The service doors of a street sweeper are 4 mm plastic skins, slightly curved, and too soft to be pushed at the edge. Each needs a stiffener across its inside. Distances run forward from the hinge line.

• At the hinges a steel plate, 94 wide and 3 thick, is bonded into the door from about 42 to 136. Its inner face lies 7 mm inside the skin. The stiffener is fixed to it.
• At 176 a lug for the door stay is welded to the stiffener, 24 long and 6.35 thick.
• The door's front edge is at about 838 at this height.
• With the door against its stay, somebody pushes with 100 N at 770.
• The robot's frame begins 70 mm inside the skin.

One design for the left and right doors, 200 pieces a year, in damp air.

The push has to travel from the latch end to the stay and the hinges, so I want a light beam that can be glued to the skin and welded to the hinge plate. A channel does both: its web lies toward the skin and its legs point inward. It is laser cut and bent from 2.28 mm S235, 36 mm wide, 24 mm deep and 725 mm long.

It starts about 62 mm from the hinge line, on the hinge plate, and ends some 50 mm short of the front edge. The moment is greatest at the stay's lug: 100 N × 594 mm = 59 N m. With a section modulus of about 640 mm³ that is 93 MPa.

The lug stands on the web between the legs. The gap of about 7 mm to the curved skin is filled with adhesive, so the channel itself stays straight. Being symmetrical, it serves both doors. Bare S235 would rust in damp air, so the channel is painted once the plate and the lug are welded on, before it is glued in.

The model, in build123d:

```python
"""Door brace. A channel that keeps the door flat, and takes a push on it to the stay and the hinges.
x runs forward, and x = 0 lies 337 ahead of the hinge line. z points out of the door, and z = 0 is the web's face toward the skin."""

import math
from build123d import *

SHEET = 2.28
Z = Vector(0, 0, 1)


def outline(corners):
    """A face through corners (x, y) or (x, y, radius)."""
    with BuildSketch() as sketch:
        with BuildLine():
            FilletPolyline([c[:2] for c in corners], radius=[c[2] if len(c) > 2 else 0 for c in corners], close=True)
        make_face()
    return sketch.sketch


def shifted(line, by):
    """An open line of corners, moved to its left; the radii stay concentric."""
    points, moved = [Vector(*c[:2]) for c in line], []
    for k, p in enumerate(points):
        a = (p - points[k - 1] if k else points[1] - p).normalized()
        b = (points[k + 1] - p).normalized() if k + 1 < len(points) else a
        q = p + Z.cross(a + b) * (by / (1 + a.dot(b)))
        moved.append((q.X, q.Y, line[k][2] - math.copysign(1, a.cross(b).Z) * by) if len(line[k]) > 2 else (q.X, q.Y))
    return moved


def folded(line, t):
    """The section of a bent sheet of thickness t that lies to the left of a line. A corner's radius is the inside one: t, unless given."""
    points, face = [Vector(*c[:2]) for c in line], [line[0]]
    for k in range(1, len(line) - 1):
        left = (points[k] - points[k - 1]).cross(points[k + 1] - points[k]).Z > 0
        face.append((*line[k][:2], (line[k][2] if len(line[k]) > 2 else t) + t * left))
    face.append(line[-1])
    return outline(face + shifted(face, t)[::-1])


BRACE_XS = (-275, 450)
BRACE_W = 36
BRACE_H = 24

half = BRACE_W / 2
with BuildPart() as part:
    with BuildSketch(Plane.YZ.offset(BRACE_XS[0])):
        add(folded([(half, -BRACE_H), (half, 0), (-half, 0), (-half, -BRACE_H)], SHEET))
    extrude(amount=BRACE_XS[1] - BRACE_XS[0])

result = part.part
```
